- Airtight tray that holds a collection plate under a vacuum collar, to catch 96 purified samples. It stands on the bench.
- Datum: centre of the top face.
- Collection plate: 127.76 x 85.48 mm at its foot, R3.2 corners, 14.35 mm high. Its round-bottomed wells are 6.9 mm wide and 11.3 mm deep.
- Collar: 150 x 105 mm, seals on the top face with a foam frame from 133 x 91 mm, R7.5, to 139 x 97 mm, R10.5, which passes inside the pins. Its ceiling is 10.7 mm above the datum.
- Nozzles end 2 mm above the datum. They must reach into the wells and leave 0.1 ml free below.
- Four 4 mm steel pins, 28 mm long, stand 18 mm proud at ±69.75, ±45.75 mm.
- Outside air at up to 101 kPa. Ethanol, dilute bleach.
- 500 a year.

The nozzle height sets the nest. Sunk 6 mm, the collection plate's top is 8.35 mm above the datum. The nozzles then reach 6.3 mm into the wells and end almost 5 mm above their floors, with 0.14 ml free below. The collar's ceiling clears the plate by 2.3 mm.

The nest is 128.5 x 86.3 mm, so the plate drops in by hand with about 0.4 mm a side.

Below it I leave a 7 mm floor. As a simply supported plate at 101 kPa it sees about 7.5 MPa, which is low for rigid PVC. That makes the bed 13 mm thick, milled from plate. PVC also bears the bleach.

The pin holes are 10 mm deep and stop 3 mm above the underside, so nothing passes through the tray. They are reamed to 3.98 mm for a press fit, in the same set-up as the nest, so that collar and plate line up.

CAD program (FreeCAD, mm):

```python
"""Bed. The origin is the centre of the underside, 13 mm below the brief's datum; z points up."""

import FreeCAD as App
import Part
from FreeCAD import Vector

OUTLINE = (150, 105, 1)
NEST = (128.5, 86.3, 2)  # ANSI/SLAS microplate nest
EDGE = 0.5
BED_H = 13
BED_NEST_DEPTH = 6
PIN_SPAN = (139.5, 91.5)
PIN_PROUD = 18
BED_PIN_L = 28
PIN_SEAT_D, PIN_PILOT_D, PIN_UNREAMED = 3.98, 3.8, 0.5  # each pin stands on the flat floor of a blind hole


def pin_places():
    x, y = PIN_SPAN[0] / 2, PIN_SPAN[1] / 2
    return [Vector(i * x, j * y, 0) for i in (-1, 1) for j in (-1, 1)]


def rounded_box(length, width, radius, z, h):
    box = Part.makeBox(length, width, h, Vector(-length / 2, -width / 2, z))
    uprights = [e for e in box.Edges if e.BoundBox.ZLength > h / 2]
    return box.makeFillet(radius, uprights)


height = BED_H
nest_depth = BED_NEST_DEPTH
pin_length = BED_PIN_L

sunk = pin_length - PIN_PROUD
block = rounded_box(*OUTLINE, 0, height)
block = block.cut(rounded_box(*NEST, height - nest_depth, nest_depth))

# bottom outline, top outline and nest rim
rims = [e for e in block.Edges if min(abs(e.CenterOfMass.z), abs(e.CenterOfMass.z - height)) < 1e-4]
block = block.makeChamfer(EDGE, rims)

seat_depth = sunk - PIN_UNREAMED
for place in pin_places():
    pilot = Part.makeCylinder(PIN_PILOT_D / 2, sunk, place + Vector(0, 0, height - sunk))
    seat = Part.makeCylinder(PIN_SEAT_D / 2, seat_depth, place + Vector(0, 0, height - seat_depth))
    countersink = Part.makeCone(PIN_SEAT_D / 2, PIN_SEAT_D / 2 + EDGE, EDGE, place + Vector(0, 0, height - EDGE))
    block = block.cut(pilot).cut(seat).cut(countersink)

result = block
Part.show(result)
```
